The cables of a moving arm run in a plastic drag chain, 24 mm wide and 15 mm high, whose lower run needs a level support along an upright sheet-steel wall. Measured from the chain's fixed bracket, the run and its bend reach up to 476 mm to the left, and a 19 × 19 mm cable mount sits 22 mm to the right; the chain's centre line is 15 mm in front of the wall, and the bracket has two holes for M3 screws, 8 mm apart across the chain. Chain and cables weigh less than 5 N, the air holds some solvent vapour, and 200 supports are needed a year.

With under 5 N to carry, what matters is a smooth, continuous surface under the chain. A single fold in 2 mm DC01 gives it: a shelf 29 mm deep and a 22 mm leg that is welded to the wall.

The leg points down. The chain's rear side is only 3 mm from the wall, and a leg turned up would put its 2 mm sheet and the inside of the bend in the chain's way. At the front the shelf reaches 2 mm past the chain.

It runs 497 mm to the left of the fixed bracket, so the bend is still over the shelf when the arm is at its far end, and 34 mm to the right, which covers the cable mount. That makes 531 mm.

Two 4.2 mm holes take M3 clinch nuts from below, so the bracket can be screwed down from above without a spanner under the shelf. Powder coating protects the steel from the vapour.

The model, in OpenSCAD:

```openscad
// Chain shelf. X runs to the right, Y back toward the wall, Z up.
// The origin is the machine's; the chain's fixed bracket stands on the shelf at X_CHAIN = [32, 573, 355].

$fn = 96;

T = 2;  // sheet thickness
WALL = 588;  // front face of the wall, which the leg is welded to
COLUMNS = [for (k = [0:5]) -480 + 170 * k];
SPARE = 5;
X_ENDS = [COLUMNS[0] - SPARE, COLUMNS[5] + SPARE];
X_TOW = 87;
X_CHAIN_Y = WALL - 15;
SHELF_Z = 355;
BOTH = [-1, 1];

X_CHAIN = [(X_ENDS[0] + X_ENDS[1]) / 2 + X_TOW, X_CHAIN_Y, SHELF_Z];
CLINCH_D = 4.2;  // hole for an M3 clinch nut

SHELF_START = -465;
SHELF_END = 66;
SHELF_DEPTH = 29;
FLANGE_H = 22;
eps = 0.1;

function arc(centre, r, from, to, steps = $fn / 4) =
    [for (i = [0:steps])
        let (a = from + (to - from) * i / steps)
        centre + r * [cos(a), sin(a)]];

// Section in Y and Z: a flange on the wall, folded into the shelf.
module bent() {
    bend = [WALL - 2 * T, SHELF_Z - 2 * T];
    polygon(concat(
        [[WALL, SHELF_Z - FLANGE_H]],
        arc(bend, 2 * T, 0, 90),
        [[WALL - SHELF_DEPTH, SHELF_Z], [WALL - SHELF_DEPTH, SHELF_Z - T]],
        arc(bend, T, 90, 0),
        [[WALL - T, SHELF_Z - FLANGE_H]]
    ));
}

module shelf() {
    difference() {
        translate([SHELF_START, 0, 0])
            rotate([90, 0, 90])
                linear_extrude(SHELF_END - SHELF_START)
                    bent();

        for (s = BOTH)
            translate(X_CHAIN + [0, s * 4, -T - eps])
                cylinder(d = CLINCH_D, h = T + 2 * eps);
    }
}

shelf();
```
